This plate closes the underside of a desktop robot's base and passes its loads, about 2.7 N·m of tilt and 3.4 N·m of twist, into a mounting plate, an open honeycomb with air ways underneath, with a recess of 128.8 × 134.8 mm, 3 mm deep, and M4 threads at (±57, ±60) from the robot's axis. On top it takes M4 pillars at (±35, −48) and (±47, 18), a plastic shell of 113 × 121 mm with M3 threads at (±51, −36) and (±51, 38), and a circuit board on clinched standoffs, 4.2 mm in diameter, at (±36.5, 1.5) and (±36.5, 52). Cooling air must enter from below for a motor at (0, −33) and for the board, no screw may stand out underneath, and 1000 plates are made a year.

All the neighbours fasten at right angles to one plane, so a flat sheet does the job. Cutting by laser needs no tooling, and it makes the air slots in the same pass as the outline. I choose 5052 aluminium, 3 mm thick, which fills the recess flush.

The outline is 128 × 134 mm with 7 mm corners, which leaves 0.4 mm a side. Across the 114 mm between the corner screws, the tilt is only about 24 N.

The corner holes are countersunk from above, outside the shell, so the finished base can be screwed down. The pillar and shell holes are countersunk from below, so their heads don't lift the plate. An M4 countersink is 2.2 mm deep and leaves 0.8 mm of straight hole.

Fourteen slots of 5 × 50 mm lie in two rows, one under the motor and one under the board, with 3 mm bars between them. The sheet is painted after drilling, with the four standoff holes masked, since paint in them would keep the 4.2 mm standoffs out.

CAD program (FreeCAD, mm):

```python
"""Foot plate."""

import FreeCAD as App
import Part
from FreeCAD import Vector


def countersunk(m):
    """Clearance hole for an ISO 10642 screw: its diameter and that of its 90 degree countersink."""
    return {3: 3.4, 4: 4.5}[m], 2.24 * m


def corners(x, y):
    return [(x, y), (-x, y), (-x, -y), (x, -y)]


FOOT_W, FOOT_L, FOOT_T, FOOT_R, FOOT_SCREWS = 128, 134, 3, 7, corners(57, 60)
INLETS, INLET_W, INLET_ROWS = range(-24, 25, 8), 5, [(-54, -4), (2, 52)]  # air comes in under the motor and the board
SHELL_SCREWS = [(-51, -36), (51, -36)]
PANEL_SCREWS = [(-51, 38), (51, 38)]
BOARD_SCREWS = [(-36.5, 1.5), (36.5, 1.5), (-36.5, 52), (36.5, 52)]
STANDOFF_D = 4.2
PILLARS = [(35, -48), (47, 18), (-47, 18), (-35, -48)]


def oblong(x0, x1, y0, y1, r):
    """A block as thick as the plate, with rounded upright edges."""
    block = Part.makeBox(x1 - x0, y1 - y0, FOOT_T, Vector(x0, y0, 0))
    upright = [e for e in block.Edges if e.BoundBox.ZLength > FOOT_T / 2]
    return block.makeFillet(r, upright)


def holes(level, way, points, d, sink=0):
    """Through holes whose mouths lie at a level, going up (way 1) or down (way -1)."""
    axis = Vector(0, 0, way)
    depth = (sink - d) / 2 if sink else 0
    tools = []
    for x, y in points:
        mouth = Vector(x, y, level)
        tool = Part.makeCylinder(d / 2, FOOT_T - depth, mouth + axis * depth, axis)
        if sink:
            tool = tool.fuse(Part.makeCone(sink / 2, d / 2, depth, mouth, axis))
        tools.append(tool)
    return tools


plate = oblong(-FOOT_W / 2, FOOT_W / 2, -FOOT_L / 2, FOOT_L / 2, FOOT_R)
cuts = [oblong(x - INLET_W / 2, x + INLET_W / 2, *ends, 1.5) for x in INLETS for ends in INLET_ROWS]
cuts += holes(FOOT_T, -1, FOOT_SCREWS, *countersunk(4))
cuts += holes(0, 1, PILLARS, *countersunk(4))
cuts += holes(0, 1, SHELL_SCREWS + PANEL_SCREWS, *countersunk(3))
cuts += holes(0, 1, BOARD_SCREWS, STANDOFF_D)  # for self-clinching standoffs

result = plate.cut(cuts)
Part.show(result)
```
